An encoder board and its battery lie in a pocket in the side of a robot's elbow and need a removable lid against dust and spatter. The pocket's mouth is 76 mm wide and 110 mm high, with R36 corners at the front and R18 at the rear, in a flat milled face of 110 by 136 mm with R36 corners; the mouth's middle lies 7 mm to the front of the face's centre and 1 mm below it. From the face's centre, M4 threads lie 45 mm to the rear, 44 mm up and down, and 39 mm to the front, 52 mm up and down. A clip's M6 screw head, 40 mm to the rear of the face's centre and 18 mm below it, stands 8 mm out of the face with loose battery wires near it, a hose bundle passes outside and leaves 25 mm for the lid, and 3,000 lids are made a year.

The lid has to clear 8 mm of screw head and some wire, and stay under 25 mm. I make it 17 mm deep with a 2.5 mm wall, which leaves 14.5 mm inside.

It is a shallow dish with no undercuts, so it is die-cast in A380. The sides have 3° of draft. The outline is that of the milled face, 110 by 136 mm with R36 corners. The crown's edge is rounded by 14 mm, so a passing hose slides over it and doesn't catch.

The four screws stand in wells sunk from the crown. Each has its seat 3 mm above the rim, so the clamping force goes straight into the face and doesn't bend the crown. The wells are 8 mm wide at the seat and open outward for the die, inside posts of 12.5 mm.

With screws up to 104 mm apart, a bare cast rim would let dust in, and so would the screws' 4.6 mm holes, which end inside the rim. So I bed the rim and the feet of the four posts in a thin bead of non-hardening liquid sealant, which is renewed whenever the lid comes off.

The part in FreeCAD (millimetres):

```python
"""Side lid. Its rim lies on z = 0 and its crown looks along +z; x is forward and y up, with the face's centre at (181, 200).
The rim and the feet of the screws' posts are bedded in liquid sealant, which isn't drawn.
"""

import math
import FreeCAD as App
import Part
from FreeCAD import Vector


def oblong(u0, u1, v0, v1, r):
    """The corner circles of a rounded rectangle."""
    return [(u1 - r, v0 + r, r), (u1 - r, v1 - r, r), (u0 + r, v1 - r, r), (u0 + r, v0 + r, r)]


def inset(corners, by):
    return [(u, v, r - by) for u, v, r in corners]


COVER_WALL, COVER_DRAFT, COVER_SEAT = 2.5, 3, 3
LID_OUTLINE = oblong(126, 236, 132, 268, 36)
LID_DEPTH = 17
LID_EDGE = 14
LID_HOLES = [(136, 156), (136, 244), (220, 148), (220, 252)]


def outline(corners, level):
    """The wire of arcs and tangents round the corner circles of a rounded rectangle."""
    arcs = [Part.makeCircle(r, Vector(u, v, level), Vector(0, 0, 1), 90 * k - 90, 90 * k)
            for k, (u, v, r) in enumerate(corners)]
    edges = []
    for arc, after in zip(arcs, [*arcs[1:], arcs[0]]):
        edges += [arc, Part.makeLine(arc.valueAt(arc.LastParameter), after.valueAt(after.FirstParameter))]
    return Part.Wire(edges)


def pad(corners, depth, draft, edge):
    """Extrudes an outline up from z = 0, drafted toward its end and rounded there."""
    end = inset(corners, depth * math.tan(math.radians(draft)))
    block = Part.makeLoft([outline(corners, 0), outline(end, depth)], True, True)
    return block.makeFillet(edge, [e for e in block.Edges if e.CenterOfMass.z > depth - 0.01])


flare = LID_DEPTH * math.tan(math.radians(COVER_DRAFT))

# What the cavity forms: the crown and the screws' wells
outside = pad(LID_OUTLINE, LID_DEPTH, COVER_DRAFT, LID_EDGE)
for x, y in LID_HOLES:
    outside = outside.cut(Part.makeCone(4.6 / 2, 5 / 2, COVER_SEAT, Vector(x, y, 0)))
    outside = outside.cut(Part.makeCone(8 / 2, 8 / 2 + flare, LID_DEPTH, Vector(x, y, COVER_SEAT)))

# What the core forms
room = pad(inset(LID_OUTLINE, COVER_WALL), LID_DEPTH - COVER_WALL, COVER_DRAFT, LID_EDGE - COVER_WALL)
for x, y in LID_HOLES:
    room = room.cut(Part.makeCone(12.5 / 2, 12.5 / 2 + flare, LID_DEPTH, Vector(x, y, 0)))

result = outside.cut(room).removeSplitter()
Part.show(result)
```
